The moving rear part of a V-tail panel on a model aeroplane. It steers in pitch and yaw.

It hangs behind a fixed panel on a straight hinge line, from 16 to 442 mm from the tail's apex. The panel is about 8.4 mm thick at the hinge line at the inner end and 6.0 mm at the tip. Its flat rear face stands 0.6 mm ahead of the hinge line. The moving chord is 41.5 mm at the inner end and 28.5 mm at the tip.

- Swing: 25° each way.
- Hinges at 60, 225 and 390 mm: knuckle 3.6 mm on the hinge line, shank 2.5 x 12 mm pointing aft.
- A horn is glued to the inner end. Its two pegs, 2.4 x 9 mm, sit 8 and 17 mm behind the hinge line.
- Air load about 6 N; hinge moment 0.06 N m at 25 m/s, and 0.72 N m from the horn if the surface jams.
- Left and right needed: 400 pieces a year. Keep it light.

A slender, tapering airfoil under 6 N can be solid wood. Cedar is light, holds glued pins and routes cleanly from a plank on both sides.

The section is symmetric about its mid-plane, and so are all its holes. One piece therefore serves left and right. The trailing edge keeps a land of 1.2 mm, since a sharp edge in cedar would chip.

The nose comes to an edge on the hinge line. From there both faces slope back at 30° from upright, so at 25° of swing the surface still clears the fixed panel.

Each hinge gets a 2.6 mm hole, 13 mm deep, for its shank and glue, and a 4 mm recess that lets the knuckle sit on the hinge line. The inner end has two 2.6 mm holes, 10 mm deep, for the pegs. With the pegs 9 mm apart, a jam puts 80 N on each: 80 / (2.4 × 9) = 3.7 MPa. That is near cedar's limit across the grain, so the glued end face must help.

CAD program (CadQuery, mm):

```python
"""Ruddervator, in cedar. x runs outward along the panel from the tail's apex, y aft, z square to the panel."""

import math
import cadquery as cq

KNUCKLE_D = 3.6
KNUCKLE_SEAT = 4
SHANK_HOLE = 2.6
SHANK_L = 12
BEVEL = 30
TAIL_PANEL = 442
TAIL_ROOT, TAIL_TIP, TAIL_SWEEP, TAIL_THICKNESS, TAIL_EDGE = 140, 95, 120, 0.09, 0.6
RUDDERVATOR_X = 16
RUDDERVATOR_AT = 0.7
RUDDERVATOR_HINGES = (60, 225, 390)
HORN_PEGS = (8, 17)
tan = lambda a: math.tan(math.radians(a))


def half_thickness(u):
    """NACA four-digit thickness at chord fraction u, for a section as thick as it is long."""
    return 5 * (0.2969 * math.sqrt(u) - 0.126 * u - 0.3516 * u ** 2 + 0.2843 * u ** 3 - 0.1036 * u ** 4)


def tail_chord(x):
    return TAIL_ROOT + (TAIL_TIP - TAIL_ROOT) * x / TAIL_PANEL


def tail_point(x, u, side):
    """A point of the tail panel's upper (1) or lower (-1) face or its mid-plane (0) at chord fraction u; the trailing edge keeps a land."""
    return cq.Vector(x, TAIL_SWEEP * x / TAIL_PANEL + u * tail_chord(x), side * (TAIL_THICKNESS * half_thickness(u) * tail_chord(x) + TAIL_EDGE * u))


def face_points(point, x, side, u0=0.0, u1=1.0, count=16):
    """Points (y, z) along one face of an airfoil, closer together toward the nose."""
    points = [point(x, (math.sqrt(u0) + (math.sqrt(u1) - math.sqrt(u0)) * k / count) ** 2, side) for k in range(count + 1)]
    return [(p.y, p.z) for p in points]


def hinge_place(point, at, x):
    """On the hinge line at span station x: x along the line, y aft, z up."""
    way = (point(1, at, 0) - point(0, at, 0)).normalized()
    return cq.Location(cq.Plane(origin=point(x, at, 0), xDir=way, normal=(0, 0, 1)))


def drilled(d, depth):
    """The room of a blind hole with the drill's point, from z = 0 down."""
    return (
        cq.Workplane("XZ")
        .polyline([(0, 5), (d / 2, 5), (d / 2, -depth), (0, -depth - d / 2 / tan(59))])
        .close()
        .revolve(360, (0, 0, 0), (0, 1, 0))
        .val()
    )


FORWARD = cq.Location((0, 0, 0), (1, 0, 0), 90)


def flap_start(point, x, at, side):
    """The chord fraction at which a control surface's nose bevel meets its face."""
    nose, end = point(x, at, 0), point(x, 1, 0)
    return at + abs(point(x, at, side).z - nose.z) * tan(BEVEL) * (1 - at) / (end.y - nose.y)


def flap_profile(point, x, at):
    """A control surface's section, from its nose on the hinge line over the bevels to the trailing edge."""
    nose = point(x, at, 0)
    upper, lower = [face_points(point, x, side, flap_start(point, x, at, side), 1, 6) for side in (1, -1)]
    return (
        cq.Workplane("YZ", origin=(x, 0, 0))
        .moveTo(nose.y, nose.z)
        .lineTo(*upper[0])
        .spline(upper, parameters=list(range(len(upper))))
        .lineTo(*lower[-1])
        .spline(lower[::-1], parameters=list(range(len(lower))))
        .close()
        .val()
    )


RUDDERVATOR_PLACES = [hinge_place(tail_point, RUDDERVATOR_AT, x) for x in RUDDERVATOR_HINGES]
PEG_PLACES = [
    cq.Location(tail_point(RUDDERVATOR_X, RUDDERVATOR_AT, 0) + cq.Vector(0, y, 0)) * cq.Location((0, 0, 0), (0, 1, 0), -90)
    for y in HORN_PEGS
]
PEG_L = 9

flap = cq.Workplane(
    obj=cq.Solid.makeLoft([flap_profile(tail_point, x, RUDDERVATOR_AT) for x in (RUDDERVATOR_X, TAIL_PANEL)], True)
)

# Glue hole and knuckle recess of each hinge point
for place in RUDDERVATOR_PLACES:
    flap = flap.cut(drilled(SHANK_HOLE, SHANK_L + 1).moved(place * FORWARD))
    flap = flap.cut(drilled(KNUCKLE_SEAT, KNUCKLE_D / 2).moved(place * FORWARD))

for place in PEG_PLACES:
    flap = flap.cut(drilled(SHANK_HOLE, PEG_L + 1).moved(place))

result = flap
```
